The bottom of a microphone: it takes the cable plug, carries shell and chassis, and screws into a mount. Z = 0 is the face resting on the mount's felt; front is -Y.

- Mount: M24 × 1 nut, from Z = -22.5 to -11.5.
- Plug: XLR to IEC 61076-2-103, from below. Its 15.94 × 11 mm insert starts at Z = -5, with a 2.4 mm wide key at the front, out to radius 8.7 mm; its pins end at Z = 9, and their leads go on up. An M3 set screw reaches it at Z = 3, 45 degrees from +X. Push 50 N.
- Shell: 45 mm outside, 40.3 mm bore, from Z = 9 to 18; M2.5 screws at Z = 13, 50 and 130 degrees.
- Two 6 mm square rails stand at X = ±16, Z = 17, with M3 threads in their ends.
- Switch: 8.2 mm wide, Y = -4.6 to -17.8, Z = 8 to 13.2, on a 12 mm wide board, Y = -3 to -4.6, reaching down to Z = 7.5; pins out behind the board to Y = -1.8; lever out at the front.
- Weight carried: 25 N in a knock. 400 a year.

Nearly every feature is round about one axis, so this is a turned piece in brass C360, with a broached keyway, a milled switch well and painted outside faces.

The spigot is 21 mm long, with a 3 mm thread relief under the ring. Its thinnest wall, about 1.5 mm, lies between the thread and the XLR's latch groove. That groove is 1 mm deeper than the keyway, so the latch has a shoulder all round.

The bore steps from 16 to 14 mm at Z = 6. The step takes the plug's push: 50 N on the 43 mm² left beside the keyway is about 1.2 MPa.

A 40.2 mm register, 8 mm high, centres the shell. The rail screws go up from below, with their heads in 4 mm deep counterbores just outside the spigot. The well is 14 mm wide with its floor at Z = 7, and a 7 mm gate lets the lever out.

CAD program (FreeCAD, mm):

```python
"""Base."""

import math

import FreeCAD as App
import Part
from FreeCAD import Vector

BODY_D = 45
SEAM = 9
EDGE = 0.3
REGISTER_D = 40.2
REGISTER_H = 8
REAR_SCREW_Z = 13
REAR_SCREW_ANGLES = (50, 130)
REAR_TAP = 7
SPIGOT_D = 24
SPIGOT_L = 21
RELIEF_D = 22.4
RELIEF_W = 3
XLR_D = 16
LATCH_D, LATCH_W, LATCH_Z, KEY_W, KEY_R = 19.8, 3, -18, 2.5, 8.9  # the XLR's latch groove lies deeper than its keyway
INSERT_Z = -5
INSERT_H = 11
LEAD_BORE = 14
SET_ANGLE = 45
SET_SCREW_Z = 3
SET_BORE = 6
WELL_W, WELL_Y, WELL_Z, WELL_R, GATE_W = 14, (-18.4, -1), 7, 3, 7  # room for the switch
COUNTERBORE_D, COUNTERBORE_H = 6, 4
RAIL_X = 16
RAIL_Z = SEAM + REGISTER_H


def turned(*profile):
    """The solid that a half section of (radius, z) gives about Z."""
    points = [Vector(radius, 0, z) for radius, z in profile]
    face = Part.Face(Part.makePolygon(points + points[:1]))
    return face.revolve(Vector(0, 0, 0), Vector(0, 0, 1), 360)


def radial(angle, radius, z, hole_r, depth):
    """A hole's cylinder that runs inward from a point on a cylinder about Z."""
    c, s = math.cos(math.radians(angle)), math.sin(math.radians(angle))
    return Part.makeCylinder(hole_r, depth, Vector(radius * c, radius * s, z), Vector(-c, -s, 0))


r, s, x, g = BODY_D / 2, SPIGOT_D / 2, XLR_D / 2, REGISTER_D / 2
base = turned((x + 0.5, -SPIGOT_L), (s - 0.8, -SPIGOT_L), (s, 0.8 - SPIGOT_L), (s, -RELIEF_W), (RELIEF_D / 2, -RELIEF_W),
              (RELIEF_D / 2, 0), (r - 0.5, 0), (r, 0.5), (r, SEAM - EDGE), (r - EDGE, SEAM), (g, SEAM), (g, RAIL_Z - 0.5),
              (g - 0.5, RAIL_Z), (LEAD_BORE / 2, RAIL_Z), (LEAD_BORE / 2, INSERT_Z + INSERT_H), (x, INSERT_Z + INSERT_H), (x, 0.5 - SPIGOT_L))
base = base.cut(Part.makeCylinder(LATCH_D / 2, LATCH_W, Vector(0, 0, LATCH_Z)))
base = base.cut(Part.makeBox(KEY_W, KEY_R, 2 * SPIGOT_L, Vector(-KEY_W / 2, -KEY_R, -SPIGOT_L)))

well = Part.makeBox(WELL_W, WELL_Y[1] - WELL_Y[0], RAIL_Z, Vector(-WELL_W / 2, WELL_Y[0], WELL_Z))
uprights = [e for e in well.Edges if e.BoundBox.ZLength > RAIL_Z / 2]
well = well.makeFillet(WELL_R, uprights)
gate = Part.makeBox(GATE_W, r, RAIL_Z, Vector(-GATE_W / 2, -1.5 * r, SEAM))
base = base.cut(well).cut(gate)

for rail_x in (-RAIL_X, RAIL_X):
    base = base.cut(Part.makeCylinder(1.7, RAIL_Z, Vector(rail_x, 0, 0)))
    base = base.cut(Part.makeCylinder(COUNTERBORE_D / 2, COUNTERBORE_H, Vector(rail_x, 0, 0)))

for angle in REAR_SCREW_ANGLES:
    base = base.cut(radial(angle, g, REAR_SCREW_Z, 1.25, REAR_TAP))
    base = base.cut(radial(angle, g, REAR_SCREW_Z, 1.025, REAR_TAP + 1.5))

base = base.cut(radial(SET_ANGLE, r, SET_SCREW_Z, 1.5, r - 5))
base = base.cut(radial(SET_ANGLE, r, SET_SCREW_Z, 1.6, SET_BORE))

result = base.removeSplitter()
Part.show(result)
```
